- Intermediate shaft between two toothed-belt stages that turn a robot's tool.
- Heights from the pinion's lower face.
- Pinion: bore 10, 3 mm keyway, from 0 to 18; fitted from below.
- Large pulley: bore 12, 4 mm keyway, hub from 20 to 42.5; fitted from above.
- Two ball bearings 12 × 32 × 10, from 42.5 and from 82.5, with a sleeve between them.
- Belt pulls at peak: 367 N at height 9, and 107 N the opposite way at 27. Torque 4.1 N m, reversing, at up to 970 rpm.
- All parts must be clamped along the axis; both ends can be reached.
- The bearings' inner rings must not creep.
- 500 a year.

The pinion overhangs the bearings, so bending governs. At the upper end of the pulley's keyway the moment is 367 × 29.5 − 107 × 11.5 = 9600 N mm. The slotted 12 mm section there sees about 73 MPa, fully reversed as the shaft turns. C45 carries that.

A collar, 16 mm in diameter and 2 thick, fills the gap between pinion and pulley. Each stack is clamped against it: the pinion from below, and pulley, bearings and sleeve from above. Both ends have an M4 thread for a screw and washer, and stop 0.5 mm short, so the washers press on the parts and not on the shaft.

The long seat is ground to 12 k5, a light interference that keeps the inner rings from creeping. A relief of 11.4 mm beside the collar lets the grinding wheel run out.

The shaft is turned, its two key slots are milled, and it is blackened.

The part in CadQuery (millimetres):

```python
"""Pinion shaft."""

import math
import cadquery as cq

SHAFT_PLAY = 0.01  # off a keyed shaft, in an H7 bore
LEAD_IN = 0.5
END_GAP = 0.5  # a shaft ends this far inside what its end washer clamps
PITCH = {3: 0.5, 4: 0.7, 5: 0.8, 6: 1, 8: 1.25, 12: 1.75, 20: 1, 32: 1.5}
DRILL_POINT = 140
KEY_L = 16
SHORT_KEY_L = 12
KEY_SEAT = {3: 1.8, 4: 2.5, 5: 3}
END_TAP = 11
PAD_Z = 48
GT5 = dict(name="5GT", pitch=5, line=0.57, back=1.5, depth=1.93, root=1.44, tip=0.42)
LARGE_FLANGE = (68, 80)
SPLINE_BELT = dict(GT5, small=14, large=48, length=625, width=15, z=9, flange=LARGE_FLANGE)
FLANGE_T = 1
BELT_PLAY = 0.5
PINION_BORE, PINION_KEY, PINION_COLLAR = 10, 3, (16, 2)
PINION_D, PINION_SEAT, PINION_RELIEF = 12, 12.005, (11.4, 2)  # the seat is ground to 12 k5
BEARING_W = 10
SPACER_L = 30
LIP_T = 2
HOLDER_H = LIP_T + 2 * BEARING_W + SPACER_L
PINION_Z, PINION_W = SPLINE_BELT["z"] - BELT_PLAY - FLANGE_T, SPLINE_BELT["width"] + 2 * (BELT_PLAY + FLANGE_T)
PINION_L = PAD_Z + HOLDER_H - PINION_Z - END_GAP
IDLER_Z = PINION_Z + PINION_W + PINION_COLLAR[1]
IDLER_KEY_Z = IDLER_Z + PINION_RELIEF[1] + LEAD_IN + KEY_L / 2


def tan(degrees):
    return math.tan(math.radians(degrees))


def lathe_section(*points):
    """Half a section, as (radius, height), to revolve about z."""
    return cq.Workplane("XZ").polyline(points).close()


def tap_drill(size):
    return round(size - PITCH[size] + 0.01, 1)


def tap_drill_depth(size, depth):
    return depth + 2 * PITCH[size]


def tapped_hole(size, depth):
    """A blind thread, with its deeper tap drill."""
    core, floor = tap_drill(size) / 2, tap_drill_depth(size, depth)
    return lathe_section(
        (0, 0), (size / 2, 0), (size / 2, -depth), (core, -depth), (core, -floor), (0, -floor - core / tan(DRILL_POINT / 2))
    ).revolve(360, (0, 0, 0), (0, 1, 0))


def key_slot(shaft, key, z, length=KEY_L):
    plane = cq.Plane(origin=(shaft / 2 - KEY_SEAT[key], 0, z), xDir=(0, 0, 1), normal=(1, 0, 0))
    return cq.Workplane(plane).slot2D(length, key)


end, collar, neck, r, c = (PINION_BORE - SHAFT_PLAY) / 2, PINION_COLLAR[0] / 2, PINION_RELIEF[0] / 2, PINION_SEAT / 2, LEAD_IN
step = IDLER_Z - PINION_Z
end_hole = tapped_hole(4, END_TAP)
shaft = (
    lathe_section((0, END_GAP), (end - c, END_GAP), (end, END_GAP + c), (end, PINION_W), (collar, PINION_W), (collar, step), (neck, step), (neck, step + PINION_RELIEF[1]),
                  (r, step + PINION_RELIEF[1]), (r, PINION_L - c), (r - c, PINION_L), (0, PINION_L))
    .revolve(360, (0, 0, 0), (0, 1, 0))
    .cut(key_slot(PINION_BORE, PINION_KEY, PINION_W / 2, SHORT_KEY_L).extrude(PINION_KEY))
    .cut(key_slot(PINION_D, 4, IDLER_KEY_Z - PINION_Z).extrude(4))
    .cut(end_hole.rotate((0, 0, 0), (1, 0, 0), 180).translate((0, 0, END_GAP)))
    .cut(end_hole.translate((0, 0, PINION_L)))
)

result = shaft
```
